- Back half of a prosthetic thumb. It closes the mechanism, keeps fingers and fluff out, and stops the thumb when straight.
- Datum: joint axis, x toward the tip, z toward the back.
- Thumb body, below z = 0: 60 mm long, 19 mm wide at the joint, 18 at x 24, 19 at x 34, 17 near its rounded tip.
- Standing up from it: hinge leaves to z 2.8, y ±6.1, x up to 5.5; a spring of 3.6 mm coil along z 5, ending in a 3.2 mm wide fork at x 18; a boss of 5.6 mm at x 24, top at z 5, with an M2 thread; a cord clamp at x 44, 6 mm washer to z 3.1, 4 mm screw head to z 4.7.
- The root's cover ends 0.1 mm behind the axis and has two 2.4 mm round caps on the axis, to y ±7.1.
- The root's horn, 3.2 mm wide, holds the spring's other end. With the thumb straight it leans over the axis to x 2.7, top at z 6.2.
- Comes off for every cord adjustment.

It comes off often, so one countersunk M2 screw at x 24 holds it, its head 0.2 mm below the surface. One screw does not stop it from turning; the pocket over the hinge's 12.2 mm wide web does, with 0.2 mm a side some 20 mm away.

The outside carries on the body's outline. It is 8 mm high at the joint, 8.5 at x 34, and falls to a domed tip. Inside, a lane 4 mm wide and 7.1 mm high clears the spring and its fork, which leaves a roof of about 0.9 mm. Over the clamp a stepped pocket follows washer and screw head with 0.3 mm above each.

The rear face stands 0.1 mm ahead of the axis. Just past straight it meets the root's cover, and stops the thumb. Two round pockets clear the caps as the joint bends.

By itself the cover keeps fingers and fluff out only while the thumb is straight. Bent by its full 60°, the two covers' edges stand 8 mm apart at the back, and the spring lies bare between them. A hood on this cover can't close the gap: it would run into the root's cover as the thumb straightens. So the designer of the hand's cosmetic cover is asked for a thin silicone glove, cut for a straight thumb, that stretches by these 8 mm over the joint. It is pulled off before each cord adjustment.

PA12, sintered with the show face up, forms lane and pockets in one step without a mould.

The model, in build123d:

```python
"""Thumb cover."""

import math
from bisect import bisect
from itertools import accumulate
from typing import NamedTuple
from build123d import *

GAP = 0.3  # between printed pieces that move on each other
SEAM = 0.1  # from a joint's axis to the end face of a cover
SINK = 0.2  # a countersunk head below a curved face
COUNTERSUNK = {2: 4.48, 2.5: 5.6, 3: 6}  # head diameters; M2 and M2.5 to ISO 10642
COARSE_HOLE = {2: 2.6, 2.5: 3.1}  # ISO 273 coarse, where screws far apart join two sintered pieces


class Spring(NamedTuple):
    d: float
    wire: float
    coils: int
    tension: float  # N, wound in
    reach: float  # from the joint to the far bar


FINGER_TOP = 8
FINGER_FULLNESS = (2.5, 2.5)
TIP_DOME = 9
BOSS_D, BOSS_UNDER_TOP = 5.6, 3
EYE_R = 2.5
LEAF_LENGTH = 5.5
LEAF_PLAY = 0.2
PIN_CAP_R, PIN_CAP_Y = 1.2, (6.3, 7.1)
FORK_R = 1.2
TUNNEL_W, LANE_W, TUNNEL_TOP, TUNNEL_CORNER = 4.6, 4, 7.1, 1.2
TENDON_D = 0.7
KNUCKLE_SPRING = Spring(3.6, 0.4, 28, 0.95, 18)
BOLLARD_Z = (-1.6, 1.8)
BOLLARD_FROM_TIP = 9.5
BOLLARD_PAST_SCREW = 20
WELL_D = 7.8
CLAMP_HEAD = (4, 1.6)
CLAMP_WASHER = (6, 0.6)
CLAMP_SEAT = BOLLARD_Z[1] + TENDON_D + CLAMP_WASHER[1]
THUMB_LENGTH = 60
THUMB_HALF = 9.5
THUMB_BOTTOM = -9.5
THUMB_SCREW_X = 24
SUBTRACT = Mode.SUBTRACT


def both(half):
    return -half, half


def slab(x, y, z, mode=Mode.ADD):
    """A box between limits."""
    add(Solid.make_box(x[1] - x[0], y[1] - y[0], z[1] - z[0], Plane(origin=(x[0], y[0], z[0]))), mode=mode)


def rod(d, z, mode=Mode.ADD):
    """A cylinder along z, between limits."""
    add(Solid.make_cylinder(d / 2, z[1] - z[0], Plane(origin=(0, 0, z[0]))), mode=mode)


def roller(r, y, mode=Mode.ADD):
    """A cylinder along y, between limits."""
    add(Solid.make_cylinder(r, y[1] - y[0], Plane(origin=(0, y[0], 0), z_dir=(0, 1, 0))), mode=mode)


def countersink(d, depth, coarse=False):
    """Clearance hole and seat of a countersunk screw whose head lies at the origin."""
    CounterSinkHole(COARSE_HOLE[d] / 2 if coarse else 0.55 * d, COUNTERSUNK[d] / 2, depth, 90)


def section(x, y0, y1, z0, z1, n, mid, side):
    """The outline across x. n: 2 an ellipse, 3 full, 6 nearly square, above and below the widest line at mid."""
    y, half, edges = (y0 + y1) / 2, (y1 - y0) / 2, []
    for high, power in zip((z1 - mid, z0 - mid), n):
        turns = [k * math.pi / 400 for k in range(401)]
        rise = [abs(math.sin(t)) ** (2 / power) if 0 < k < 400 else 0 for k, t in enumerate(turns)]
        fine = [Vector(x, y + half * math.copysign(abs(math.cos(t)) ** (2 / power), math.cos(t)), mid + high * r) for t, r in zip(turns, rise)]
        run = [0, *accumulate((b - a).length for a, b in zip(fine, fine[1:]))]
        spots = [(bisect(run, s := run[-1] * k / 12) - 1, s) for k in range(1, 12)]
        points = [fine[0], *(fine[i] + (fine[i + 1] - fine[i]) * ((s - run[i]) / (run[i + 1] - run[i])) for i, s in spots), fine[-1]]
        ways = [Vector(0, 0, way * high).normalized() * (run[-1] / 12) for way in (1, -1)]
        edges.append(Edge.make_spline(points, ways, parameters=list(range(13)), scale=False))
    return Wire([edges[side < 0], Edge.make_line((x, y0, mid), (x, y1, mid))] if side else edges)


def domed(row, depth):
    """Rows that close a body's end with a dome."""
    x, y0, y1, z0, z1, n, mid = row
    y = (y0 + y1) / 2
    return [(x - depth * (1 - math.sqrt(1 - f * f)), y + (y0 - y) * f, y + (y1 - y) * f, mid + (z0 - mid) * f, mid + (z1 - mid) * f, n, mid)
            for f in (1, 0.99, 0.97, 0.93, 0.87, 0.8, 0.7, 0.6, 0.5, 0.4, 0.3, 0.2, 0.12)]


def even(rows, count):
    """Rows at even steps, on curves that pass through the given ones and never overshoot them."""
    flat = [(*r[:5], *r[5], r[6]) for r in rows]
    steps = [math.hypot(b[0] - a[0], max(abs(v - u) for u, v in zip(a[1:5], b[1:5]))) for a, b in zip(flat, flat[1:])]
    rates = [[(v - u) / h for u, v in zip(a, b)] for a, b, h in zip(flat, flat[1:], steps)]
    slopes = [rates[0], *([2 * p * q / (p + q) if p * q > 0 else 0 for p, q in zip(a, b)] for a, b in zip(rates, rates[1:])), rates[-1]]
    out = []
    for i in range(count):
        s, k = i * sum(steps) / (count - 1), 0
        while k < len(steps) - 1 and s > steps[k]:
            s, k = s - steps[k], k + 1
        t, h = s / steps[k], steps[k]
        r = [(1 + 2 * t) * (1 - t) ** 2 * a + t * (1 - t) ** 2 * h * p + t * t * (3 - 2 * t) * b + t * t * (t - 1) * h * q for a, b, p, q in zip(flat[k], flat[k + 1], slopes[k], slopes[k + 1])]
        out.append((*r[:5], (r[5], r[6]), r[7]))
    return out


def body(rows, side=0, dome=0, grow=0):
    """A smooth solid along x through rows (x, y0, y1, z0, z1, n, mid). side: only what lies above (1) or below (-1) mid."""
    rows = [(x, y0 - grow, y1 + grow, z0 - grow, z1 + grow, n, mid) for x, y0, y1, z0, z1, n, mid in rows]
    if dome:
        rows = rows[:-1] + domed((rows[-1][0] + grow, *rows[-1][1:]), dome)
    return Solid.make_loft([section(*r, side) for r in even(rows, 20 if dome else 2 * len(rows))])


def digit_rows(*rows):
    return [(x, -half, half, bottom, top, FINGER_FULLNESS, 0) for x, half, bottom, top in rows]


def thumb_rows():
    return digit_rows((SEAM, THUMB_HALF, THUMB_BOTTOM, FINGER_TOP), (THUMB_SCREW_X, THUMB_HALF - 0.5, THUMB_BOTTOM, FINGER_TOP),
                      (THUMB_SCREW_X + 10, THUMB_HALF, THUMB_BOTTOM - 0.5, FINGER_TOP + 0.5), (THUMB_LENGTH, THUMB_HALF - 1, THUMB_BOTTOM, FINGER_TOP - 2.5))


def bollard_x(length, screw_x):
    return min(length - BOLLARD_FROM_TIP, screw_x + BOLLARD_PAST_SCREW)


def tunnel(x, width):
    with BuildSketch(Plane.YZ.offset(x[0])) as arch:
        RectangleRounded(width, 2 * TUNNEL_TOP, TUNNEL_CORNER)
    add(Solid.extrude(arch.sketch.face(), (x[1] - x[0], 0, 0)), mode=SUBTRACT)


def leaf_room():
    slab((-1, LEAF_LENGTH + GAP), both(PIN_CAP_Y[0]), (-1, EYE_R + LEAF_PLAY), SUBTRACT)
    tunnel((-1, LEAF_LENGTH + GAP), TUNNEL_W)


def hump_room(cap_room=PIN_CAP_Y[1] + LEAF_PLAY):
    """In a cover: pockets for the leaves, and for the other cover's caps."""
    leaf_room()
    roller(PIN_CAP_R + LEAF_PLAY, both(cap_room), SUBTRACT)


def spring_lane(spring):
    """In a cover: the way of a spring's coil, with room for its far fork and hook."""
    tunnel((1, spring.reach + FORK_R + GAP), LANE_W)


def screw_seat(x, top=FINGER_TOP):
    with Locations((x, 0, 0)):
        rod(BOSS_D + GAP, (-1, top - BOSS_UNDER_TOP), SUBTRACT)
    with Locations((x, 0, top - SINK)):
        countersink(2, FINGER_TOP)


def end_cover_blank(rows, screw_x, screw_top):
    with BuildPart() as part:
        add(body(rows, side=1, dome=TIP_DOME))
        screw_seat(screw_x, screw_top)
        with Locations((bollard_x(rows[-1][0], screw_x), 0, 0)):
            rod(WELL_D, (0, CLAMP_SEAT + GAP), SUBTRACT)
            rod(CLAMP_HEAD[0] + 2 * GAP, (0, CLAMP_SEAT + CLAMP_HEAD[1] + GAP), SUBTRACT)
    return part.part


with BuildPart() as part:
    add(end_cover_blank(thumb_rows(), THUMB_SCREW_X, FINGER_TOP))
    hump_room()
    spring_lane(KNUCKLE_SPRING)

result = part.part
```
